A light welded mast on a robot's elbow holds up a bundle of hoses, and this piece props its forward arm. The post is a 16 mm square bar that leans back 5°. The arm is a level 16 mm square tube, whose underside is 458 mm above the post's foot. The prop runs from the post's front face, 128 mm up along it, to the arm's underside, 228 mm ahead of the foot's centre. The arm's front end lies 46 mm further on, and someone may pull down there with 150 N. Both ends are welded all round, and the finished mast is painted and baked. It moves with the robot, so weight counts. One per robot, 1,000 robots a year.

The two given points set a slope of 35° from upright and a length of 403 mm along the middle. The lower end is cut at 50° from square to lie on the leaning post, and the upper at 35° to lie flat under the arm.

A pull of 150 N at the front end puts about 215 N along the prop. A 12 mm square tube with a 1.5 mm wall buckles only at π² × 210,000 × 1,181 / 403² = 15 kN, so strength hardly matters. The section is chosen for welding: 12 mm on a 16 mm bar leaves 2 mm on each side for the fillet, and a thinner wall would burn through easily.

Both ends are shut by the welds, so a 3 mm hole in one side, 40 mm up, lets hot air out during welding and baking. S355 tube is sawn to the two mitres and drilled in a jig.

The part in CadQuery (millimetres):

```python
"""Mast brace, drawn upright: z runs up its middle line from the post's front face, and x points ahead. On the mast it leans 35 degrees forward."""

import math
import cadquery as cq

MAST_TUBE = 16
MAST_WALL = 1.5
MAST_RAKE = 5
MAST_H = 458
BRACE_TUBE = 12
BRACE_FROM = 128
BRACE_ANGLE = 35

rake = math.radians(MAST_RAKE)
BRACE_FOOT = MAST_TUBE / 2 * math.sin(rake) + BRACE_FROM * math.cos(rake)  # height on the mast
length = (MAST_H - BRACE_FOOT) / math.cos(math.radians(BRACE_ANGLE))

# square tube, overlong at both ends
bore = (
    cq.Workplane("XY", origin=(0, 0, -20))
    .rect(BRACE_TUBE - 2 * MAST_WALL, BRACE_TUBE - 2 * MAST_WALL)
    .extrude(length + 40)
    .edges("|Z")
    .fillet(2 - MAST_WALL)
)
tube = (
    cq.Workplane("XY", origin=(0, 0, -20))
    .rect(BRACE_TUBE, BRACE_TUBE)
    .extrude(length + 40)
    .edges("|Z")
    .fillet(2)
    .cut(bore)
)

# the mitres of its two ends
x = BRACE_TUBE
start = x * math.tan(math.radians(BRACE_ANGLE + MAST_RAKE - 90))
end = x * math.tan(math.radians(BRACE_ANGLE))
sawn = (
    cq.Workplane("XZ")
    .polyline([(-x, -start), (x, start), (x, length + end), (-x, length - end)])
    .close()
    .extrude(BRACE_TUBE, both=True)
)

# vent through the left wall
BRACE_VENT = cq.Workplane("XZ", origin=(0, BRACE_TUBE / 2, 40)).circle(3 / 2).extrude(MAST_WALL + 1)

result = tube.intersect(sawn).cut(BRACE_VENT)
```
